A sheet ring slides along a fixed aluminium post to open a space antenna. Four lead screws, 204 mm from the axis, keep it level, so this piece only has to keep it centred.
- Post: 39.94 mm across, in vacuum, without oil or grease.
- Ring: aluminium sheet, 4 mm thick, with a 46 mm hole. Three M3 screws come through it from behind on a 56 mm circle.
- In front of the sheet, a dish lies 7.8 mm away when the ring is in its open position. The ring may overrun by another 3 mm.
- Behind the sheet, 25 mm are free at the other end of the travel.
- Stroke 42 mm, a few dozen cycles.
- Required: one a year.

Dry running against aluminium calls for a different metal that doesn't gall easily, so I use phosphor bronze.

The four screws keep the ring level, so a short guide will do: 30 mm of length on a 40 mm bore. The bore has 0.06 mm of play and is chamfered at both ends.

Most of that length goes behind the sheet, where there is room. The spigot is 45.5 mm across and reaches 21.7 mm past the sheet, out of 25. In front there is only a flange, 66 mm across and 4.3 mm thick. With the ring overrun by 3 mm, it still clears the dish by 0.5 mm. The flange holds the three M3 threads, which gives them more than one diameter, and no nuts take up room in front.

It is turned from hollow bar, with bore and spigot in one chucking so that they run true.

CAD program (FreeCAD, mm):

```python
"""Ring bush. Z = 0 is the front face of its flange, and +Z points to the dish.
VERTEX_Z (the dish) and RING_FLAT_Z (the back of the sheet, in the open position) are heights from another datum; they only serve to work out the flange's thickness."""

import math
import FreeCAD as App
import Part
from FreeCAD import Vector

FOCAL = 1100
VERTEX_Z = 1250
CENTRE_T = 1.5
CENTRE_FLAT_R = 36
RING_T = 4
RING_FLAT_Z = 1237
OVERRUN = 3  # how far the ring may run past its open position, toward the dish
POST_D = 40
BUSH_D = 46
BUSH_L = 30
BUSH_FLANGE = 66
BUSH_SCREW_R = 28


def polar(r, a):
    return Vector(r * math.cos(math.radians(a)), r * math.sin(math.radians(a)), 0)


def circle_of(r, count):
    return [polar(r, k * 360 / count) for k in range(count)]


def turned(profile):
    """A half section (r, z) revolved about Z."""
    points = [Vector(r, 0, z) for r, z in profile]
    face = Part.Face(Part.makePolygon(points + points[:1]))
    return face.revolve(Vector(0, 0, 0), Vector(0, 0, 1), 360)


CENTRE_FLAT_Z = VERTEX_Z + CENTRE_FLAT_R ** 2 / (4 * FOCAL)
POST_TOP = CENTRE_FLAT_Z - CENTRE_T
BUSH_TOP = POST_TOP - OVERRUN - 0.5
BUSH_SCREWS = circle_of(BUSH_SCREW_R, 3)
BUSH_FLANGE_T = BUSH_TOP - RING_FLAT_Z - RING_T
BUSH_PROFILE = [(POST_D / 2, -0.5), (POST_D / 2 + 0.5, 0), (BUSH_FLANGE / 2, 0), (BUSH_FLANGE / 2, -BUSH_FLANGE_T), (BUSH_D / 2 - 0.25, -BUSH_FLANGE_T), (BUSH_D / 2 - 0.25, -BUSH_L),
                (POST_D / 2 + 0.5, -BUSH_L), (POST_D / 2, 0.5 - BUSH_L)]
BUSH_HOLES = [Part.makeCylinder(3 / 2, BUSH_FLANGE_T, at, Vector(0, 0, -1)) for at in BUSH_SCREWS]

bush = turned(BUSH_PROFILE).cut(BUSH_HOLES)

result = bush
Part.show(result)
```
